In a servo motor this piece carries the rear shaft bearing and the brake and lets in a 7 mm power lead at z = -8, on the +x side; z = 0 is its front joint face and the load lies toward +z. A 60 mm square frame bored 55 mm meets it there, held by four M3 screws with heads on this side at x ±16.8, y ±26.8, and a cover bored 55 mm meets it at z = -44, held by four M2.5 screws at x ±27, y ±17. The bearing, 26 mm across, lies from z = -3 to -11 with 73 N on it and must slide under a 90 N spring washer 1.5 mm high, while the brake, 51.44 mm across, has its body's face at z = -23.7, screw heads up to z = -14.4 at radius 21 (90, 210 and 330 degrees), three M3 screws at radius 22 (42, 162 and 282 degrees) and 2 Nm to react, all at IP65 and 90 °C, 20,000 times a year. The lead brings a grommet with a flange 12.8 mm across and 2 mm thick, a ferrule under it with a flange 10.4 mm across and 0.6 mm thick, and a clamp with two M2.5 screws at y ±10. Its earth core ends under an M3 screw at radius 21.5 (65 degrees), and its two 0.9 mm brake cores run on to the brake at -15 degrees. The brake's hub, 19 mm across, sits on the shaft and passes through from the front.

Two rooms back to back, a bearing boss and a lead pad call for a die-casting; A380 also carries the brake's heat away. It is turned from both ends, then drilled and tapped.

A 2.5 mm wall at z = -12.5 parts the wiring room from the brake room. The bearing boss stands on its front, with the washer seated on the wall and an O-ring groove to stop the outer ring creeping. Pockets 1.1 mm deep in the wall's back clear the brake's screw heads by 0.5 mm.

The rear is bored to 51.5 mm, so the brake body fits with 0.06 mm of play and gives its heat to the casting. Three posts end at z = -23.7 and take its screws. Outside, long grooves let the tie screws' heads sit on lugs 5 mm thick near the front. Each end has a 3.5 mm spigot with an O-ring groove.

The model, in FreeCAD:

```python
"""Brake housing."""

import math
import FreeCAD as App
import Part
from FreeCAD import Vector

BODY = 60
NOTCH = 10                      # corner notch that clears the mounting screws
NOTCH_R, EDGE_R = 4.5, 2
DRAFT, SLIM_DRAFT, CORE_DRAFT = 1, 0.7, 2
STOCK = 0.5                     # left on castings for machining
CAST_R, ROOT_R = 1, 0.6         # inside corners of castings, roots of their ribs
LEAD_IN = 0.3
FLANGE_D = 80
SHIELD_L = 11.5
RIB_T = 2
CREEP_GROOVE_DEPTH = 1.25
CREEP_GROOVE_W = 2
BORE_D = 55
SPIGOT_D, SPIGOT_BORE, SPIGOT_L = BORE_D - 0.04, 51.4, 3.5
GROOVE_D, GROOVE_W, GROOVE_FROM = 53.4, 1.4, 1
FRAME_L = 56
TIE_AT = (16.8, 26.8)
TIE_HOLE = 3.4
HOUSING_L, TIE_LUG = 44, 5
TIE_GROOVE_R, GROOVE_EDGE_R = 3.1, 1.2
WALL_Z, WALL_T, WALL_HOLE = -12.5, 2.5, 20
HEAD_POCKET_D, HEAD_POCKET_DEPTH = 5.8, 1.1  # room in the wall for the brake's screw heads
REAR_BOSS_D, REAR_BOSS_Z, REAR_SEAT_D, CREEP_Z = 32, -2.8, 26, -7
REAR_MOUTH_D, REAR_DRAFT = 51.1, 1.3  # as cast
HOUSING_RIB_Z, HOUSING_RIB_AT = -9.5, (120, 180, 240)
POST_D = 5.6                    # the brake is screwed to three posts, which stand beside the casting's thick shoulders
EARTH_R, EARTH_AT, EARTH_Z, EARTH_BOSS_D = 21.5, 65, -9, 7
WIRE_HOLE_R, WIRE_HOLE_D, BRAKE_LEAD_AT = 22.7, 4, -15
COVER_SCREW_AT = (27, 17)
PAD_X, PAD_W = 31, 28
POWER_EXIT_Z, POWER_PAD_L = -8, 16.5
EXIT_D = 9
EXIT_SEAT_D = 14
EXIT_SEAT_DEPTH = 1.6
FERRULE_FLANGE_D = 10.4
FERRULE_FLANGE_T = 0.6
EXIT_SEATS = [(EXIT_SEAT_D, EXIT_SEAT_DEPTH), (FERRULE_FLANGE_D + 0.2, EXIT_SEAT_DEPTH + FERRULE_FLANGE_T)]  # diameter and depth
CLAMP_PITCH = 20
CLAMP_TAP = 4.2
FRAME_Z = -SHIELD_L
HOUSING_Z = FRAME_Z - FRAME_L
REAR_BEARING = (10, 26, 8)
MAGNET_Z = -91.2
MAGNET_D = 51.5
SPACER_R, SPACER_AT = 21, 90
POST_R = 22
POST_AT = 42
COVER_TAP = 6
POST_TAP = 8.8

UP, DOWN = Vector(0, 0, 1), Vector(0, 0, -1)


def slope(length, angle):
    return length * math.tan(math.radians(angle))


def corners(x, y):
    return [(sx * x, sy * y) for sx in (1, -1) for sy in (1, -1)]


def polar(radius, angle, z=0):
    a = math.radians(angle)
    return Vector(radius * math.cos(a), radius * math.sin(a), z)


def closed_wire(pieces):
    """Wire through corners (one point) and arcs (three points), joined by straight lines."""
    edges = []
    for piece, following in zip(pieces, pieces[1:] + pieces[:1]):
        if len(piece) == 3:
            edges.append(Part.Arc(*piece).toShape())
        if piece[-1].distanceToPoint(following[0]) > 1e-6:
            edges.append(Part.LineSegment(piece[-1], following[0]).toShape())
    return Part.Wire(edges)


def half_section(*points):
    """Face of (radius, z) points, to be revolved about z; a third number rounds that corner."""
    places = [Vector(p[0], 0, p[1]) for p in points]
    pieces = []
    for i, point in enumerate(points):
        p = places[i]
        if len(point) == 2:
            pieces.append([p])
            continue
        r = point[2]
        before = (places[i - 1] - p).normalize()
        after = (places[(i + 1) % len(places)] - p).normalize()
        half = before.getAngle(after) / 2
        middle = (before + after).normalize()
        pieces.append([p + before * (r / math.tan(half)),
                       p + middle * (r / math.sin(half) - r),
                       p + after * (r / math.tan(half))])
    return Part.Face(closed_wire(pieces))


def revolve(section):
    return section.revolve(Vector(0, 0, 0), UP, 360)


def sleeve(bore, outside, z0, z1):
    return half_section((bore / 2, z0), (outside / 2, z0), (outside / 2, z1), (bore / 2, z1))


def outline(arcs, z, inset):
    """Wire at height z around anticlockwise (x, y, radius, from, to) arcs; hollow arcs run backwards."""
    pieces = []
    for x, y, r, a, b in arcs:
        radius = r - inset if b > a else r + inset
        pieces.append([Vector(x, y, z) + polar(radius, angle) for angle in (a, (a + b) / 2, b)])
    return closed_wire(pieces)


def drafted(arcs, z, height, angle):
    """Solid from the outline at z, up or down, that narrows by the draft angle."""
    return Part.makeLoft([outline(arcs, z, 0), outline(arcs, z + height, slope(abs(height), angle))], True, True)


def body_section(grooved=False):
    """The notched square; grooved, it also clears the heads of the tie screws."""
    half, inner = BODY / 2, BODY / 2 - NOTCH
    wall, floor = TIE_AT[0] - TIE_GROOVE_R, TIE_AT[1] - TIE_GROOVE_R
    notch = inner + NOTCH_R
    quarter = [(half - EDGE_R, inner - EDGE_R, EDGE_R, 0, 90)]
    if grooved:
        y, reach = floor - GROOVE_EDGE_R, NOTCH_R + GROOVE_EDGE_R
        lean = math.degrees(math.asin((notch - y) / reach))
        x = notch - reach * math.cos(math.radians(lean))
        quarter += [(notch, notch, NOTCH_R, 270, 180 + lean),
                    (x, y, GROOVE_EDGE_R, lean, 90),
                    (TIE_AT[0], TIE_AT[1], TIE_GROOVE_R, 270, 180),
                    (wall - GROOVE_EDGE_R, half - GROOVE_EDGE_R, GROOVE_EDGE_R, 0, 90)]
    else:
        quarter += [(notch, notch, NOTCH_R, 270, 180),
                    (inner - EDGE_R, half - EDGE_R, EDGE_R, 0, 90)]
    upper = quarter + [(-x, y, r, 180 - b, 180 - a) for x, y, r, a, b in reversed(quarter)]
    return upper + [(-x, -y, r, a + 180, b + 180) for x, y, r, a, b in upper]


def spigot_line(face, way):
    """Outline of a spigot from its joint face to its end: O-ring groove and lead-in."""
    r, g = SPIGOT_D / 2, GROOVE_D / 2
    steps = [(r, 0), (r, GROOVE_FROM), (g, GROOVE_FROM), (g, GROOVE_FROM + GROOVE_W), (r, GROOVE_FROM + GROOVE_W),
             (r, SPIGOT_L - LEAD_IN), (r - LEAD_IN, SPIGOT_L)]
    return [(radius, face + way * along) for radius, along in steps]


def spigot_cut(face, way):
    """What the lathe takes off a joint face and its spigot."""
    inside, end = SPIGOT_BORE / 2 - 1, face + way * SPIGOT_L
    return half_section((FLANGE_D, face), *spigot_line(face, way), (inside, end), (inside, end + way), (FLANGE_D, end + way))


def cast_spigot(face, way):
    top, r = face + way * (SPIGOT_L + STOCK), BORE_D / 2 + 0.4
    return half_section((0, face - way), (r, face - way), (r - slope(1 + SPIGOT_L + STOCK, DRAFT), top), (0, top))


def pad_section():
    r = 1
    x1 = PAD_X + 1.5 * STOCK - r
    x0 = x1 - PAD_W / 2 + 2 * r
    y = PAD_W / 2 - r
    return [(x1, y, r, 0, 90), (x0, y, r, 90, 180), (x0, -y, r, 180, 270), (x1, -y, r, 270, 360)]


def stadium(r0, r1, width, angle):
    """Radial slot or rib with round ends; r0 and r1 are the centres of the ends."""
    outer, inner = polar(r1, angle), polar(r0, angle)
    return [(outer.x, outer.y, width / 2, angle - 90, angle + 90),
            (inner.x, inner.y, width / 2, angle + 90, angle + 270)]


def add_rooted(casting, ribs):
    """The casting with these ribs, rounded all along where they meet it."""
    joined = casting.fuse(ribs).removeSplitter()
    skins = [Part.Compound(casting.Shells), Part.Compound([rib.Shells[0] for rib in ribs])]
    roots = []
    for edge in joined.Edges:
        middle = Part.Vertex(edge.valueAt((edge.FirstParameter + edge.LastParameter) / 2))
        if all(skin.distToShape(middle)[0] < 1e-3 for skin in reversed(skins)):
            roots.append(edge)
    return joined.makeFillet(ROOT_R, roots)


def creep_groove(bearing, z):
    return sleeve(bearing[1] - 2, bearing[1] + 2 * CREEP_GROOVE_DEPTH, z - CREEP_GROOVE_W / 2, z + CREEP_GROOVE_W / 2)


def thirds(first):
    return [first + 120 * k for k in range(3)]


POST_Z = MAGNET_Z - HOUSING_Z
HOUSING_SEAT = [(REAR_SEAT_D / 2 + LEAD_IN, REAR_BOSS_Z), (REAR_SEAT_D / 2, REAR_BOSS_Z - LEAD_IN), (REAR_SEAT_D / 2, WALL_Z), (WALL_HOLE / 2, WALL_Z), (WALL_HOLE / 2, WALL_Z - WALL_T)]
BRAKE_SEAT = [(MAGNET_D / 2 + LEAD_IN, -HOUSING_L - SPIGOT_L), (MAGNET_D / 2, -HOUSING_L - SPIGOT_L + LEAD_IN), (MAGNET_D / 2, POST_Z)]


def housing_casting():
    front, rear, back = SPIGOT_L + STOCK, -HOUSING_L - SPIGOT_L - STOCK, WALL_Z - WALL_T
    casting = drafted(body_section(grooved=True), STOCK, -HOUSING_L - 2 * STOCK, SLIM_DRAFT)
    for solid in (drafted(body_section(), STOCK, -TIE_LUG - STOCK, SLIM_DRAFT),
                  drafted(pad_section(), STOCK, -POWER_PAD_L - STOCK, DRAFT),
                  revolve(cast_spigot(0, 1)),
                  revolve(cast_spigot(-HOUSING_L, -1))):
        casting = casting.fuse(solid).removeSplitter()
    # wiring room in front of the wall, brake room behind it
    rim, boss, seat = SPIGOT_BORE / 2, REAR_BOSS_D / 2, REAR_SEAT_D / 2 - 0.4
    core = half_section((0, front), (rim, front), (rim - slope(front - WALL_Z, CORE_DRAFT), WALL_Z, CAST_R),
                        (boss + slope(REAR_BOSS_Z - WALL_Z, CORE_DRAFT), WALL_Z, CAST_R), (boss, REAR_BOSS_Z), (seat, REAR_BOSS_Z),
                        (seat - 0.25, WALL_Z + STOCK, ROOT_R), (WALL_HOLE / 2 - 0.4, WALL_Z + STOCK), (WALL_HOLE / 2 - 0.6, back),
                        (REAR_MOUTH_D / 2 - slope(back - rear, REAR_DRAFT), back, CAST_R), (REAR_MOUTH_D / 2, rear), (0, rear))
    casting = casting.cut(revolve(core)).removeSplitter()
    casting = add_rooted(casting, [drafted(stadium(boss, rim - 0.3, RIB_T + 0.3, angle), WALL_Z, HOUSING_RIB_Z - WALL_Z, CORE_DRAFT)
                                   for angle in HOUSING_RIB_AT])
    casting = add_rooted(casting, [drafted(stadium(EARTH_R, rim - 2, EARTH_BOSS_D, EARTH_AT), WALL_Z, EARTH_Z - WALL_Z, CORE_DRAFT)])
    root = POST_D + 2 * slope(back - POST_Z, REAR_DRAFT)
    posts = [drafted(stadium(POST_R, REAR_MOUTH_D / 2 - 1, root, angle), back, POST_Z - STOCK - back, REAR_DRAFT)
             for angle in thirds(POST_AT)]
    casting = casting.fuse(posts).removeSplitter()
    depth = HEAD_POCKET_DEPTH + CAST_R
    pockets = [Part.makeCone(HEAD_POCKET_D / 2, HEAD_POCKET_D / 2 - slope(depth, 2 * CORE_DRAFT), depth, polar(SPACER_R, angle, back - CAST_R), UP)
               for angle in thirds(SPACER_AT)]
    return casting.cut(pockets).removeSplitter()


def lead_exit(z):
    """What is milled and drilled for a lead: pad face, seats for grommet and ferrule, and two blind holes for the clamp."""
    centre, inward = Vector(PAD_X, 0, z), Vector(-1, 0, 0)
    cuts = [Part.makeBox(4 * STOCK, PAD_W + 2, 2 * BODY, Vector(PAD_X, -PAD_W / 2 - 1, z - BODY))]
    for seat, depth in EXIT_SEATS:
        cuts.append(Part.makeCylinder(seat / 2, depth, centre, inward))
    cuts.append(Part.makeCylinder(EXIT_D / 2, PAD_X + 2 - SPIGOT_BORE / 2, centre, inward))
    for y in (-CLAMP_PITCH / 2, CLAMP_PITCH / 2):
        cuts.append(Part.makeCylinder(2.5 / 2, CLAMP_TAP, Vector(PAD_X, y, z), inward))
    return cuts


housing = housing_casting()
cuts = [
    revolve(spigot_cut(0, 1)),
    revolve(spigot_cut(-HOUSING_L, -1)),
    revolve(half_section((0, REAR_BOSS_Z), *HOUSING_SEAT, (0, WALL_Z - WALL_T))),
    revolve(creep_groove(REAR_BEARING, CREEP_Z)),
    revolve(half_section((0, BRAKE_SEAT[0][1]), *BRAKE_SEAT, (0, POST_Z))),
]
cuts += lead_exit(POWER_EXIT_Z)
for x, y in corners(*TIE_AT):
    cuts.append(Part.makeCylinder(TIE_HOLE / 2, TIE_LUG, Vector(x, y, 0), DOWN))
through = EARTH_Z - (WALL_Z - WALL_T - CAST_R)
cuts.append(Part.makeCylinder(3 / 2, through, polar(EARTH_R, EARTH_AT, EARTH_Z), DOWN))
cuts.append(Part.makeCylinder(WIRE_HOLE_D / 2, through, polar(WIRE_HOLE_R, BRAKE_LEAD_AT, EARTH_Z), DOWN))
for angle in thirds(POST_AT):
    cuts.append(Part.makeCylinder(3 / 2, POST_TAP, polar(POST_R, angle, POST_Z), UP))
for x, y in corners(*COVER_SCREW_AT):
    cuts.append(Part.makeCylinder(2.5 / 2, COVER_TAP, Vector(x, y, -HOUSING_L), UP))
for cut in cuts:
    housing = housing.cut(cut)

result = housing.removeSplitter()
Part.show(result)
```
